- The cylindrical wall of a steam steriliser's chamber.
- Datum: its front end, on the axis.
- A turned rim is welded to the front end and a dished head to the rear end, 500 mm behind it. Both have a 358 mm bore, and the inside must run flush.
- Threaded bosses are welded in. In one row along the right side: 22 mm bosses at 72, 115, 202 and 330 mm, and a 30 mm boss at 158 mm. At the bottom: a 30 mm boss at 28 mm.
- A heating mat is bonded round the outside.
- Working pressure 2.1 bar, full vacuum in every cycle, up to 144 °C. Must not burst at 6.3 bar.
- Meets steam, demineralised water and ethanol.
- Needed: 300 a year.

Steam and clean water call for stainless steel, and 304 welds and polishes well. Rolling a flat blank suits 300 a year. The port holes are laser cut in the flat, the sheet is rolled, and one straight seam closes it.

The wall is 3 mm. At 6.3 bar the hoop stress is 0.63 x 180.5 / 3 = 38 MPa, so pressure alone would allow less. Vacuum is no danger either: 2.6 E (t/D)^2.5 / (L/D) gives collapse near 20 bar. The rest of the thickness is there for welding bosses into it and for keeping it round.

The seam lies on the left, opposite the row of ports and a quarter turn from the drain, so no boss weld crosses it. Each hole is 0.4 mm larger than its boss, which lets the boss drop in and leaves a close gap for the weld. At least 16 mm of wall stays between neighbouring holes. The vessel is electropolished after welding.

The part in build123d (millimetres):

```python
"""Shell. The axis is z, pointing to the rear, with the front end at z = 50; x points right and y down."""

from math import degrees
from build123d import *

X, Y, Z = Vector(1, 0, 0), Vector(0, 1, 0), Vector(0, 0, 1)
CUT = Mode.SUBTRACT


def at(x, y, z, way=Z, across=None):
    """A place whose z axis points along way."""
    return Plane((x, y, z), x_dir=across or (Y if abs(way.X) == 1 else X), z_dir=way).location


BORE_R = 179
WALL = 3
SHELL_Y = 50
HEAD_Y = 550
SHELL_R = BORE_R + WALL
SMALL_BOSS = 22
LARGE_BOSS = 30
PORTS = {"air": (0, 165, SMALL_BOSS), "gauge": (0, 252, SMALL_BOSS), "steam": (0, 380, SMALL_BOSS), "lock": (0, 122, SMALL_BOSS),
         "probe": (0, 208, LARGE_BOSS), "drain": (90, 78, LARGE_BOSS)}  # angle, z, boss diameter


def rod(d, z0, z1, places=(Pos(),), mode=Mode.ADD):
    with Locations(*(place * Pos(0, 0, (z0 + z1) / 2) for place in places)):
        Cylinder(d / 2, abs(z1 - z0), mode=mode)


def holes(places, d, depth=8):
    rod(d, -depth, 0, places, CUT)


def sector(r0, r1, z0, z1, middle, angle, mode=Mode.ADD):
    with BuildSketch(Plane.XZ.rotated((0, 0, middle - angle / 2))) as section:
        with Locations((r0, z0)):
            Rectangle(r1 - r0, z1 - z0, align=Align.MIN)
    revolve(section.sketch, Axis.Z, angle, mode=mode)


def rolled(r, t, z0, z1, angle, windows=()):
    """Sheet rolled about z with its seam toward -x; a window is (angle, z, width, length)."""
    with BuildPart() as part:
        sector(r, r + t, z0, z1, 0, angle)
        for middle, z, width, length in windows:
            sector(r - 1, r + t + 1, z - length / 2, z + length / 2, middle, degrees(width / (r + t / 2)), CUT)
    return part.part


SHELL = (BORE_R, WALL, SHELL_Y, HEAD_Y, 359.9)

with BuildPart() as part:
    add(rolled(*SHELL))
    for angle, y, d in PORTS.values():
        holes([Rot(0, 0, angle) * at(SHELL_R + 1, 0, y, X)], d + 0.4)

result = part.part
```
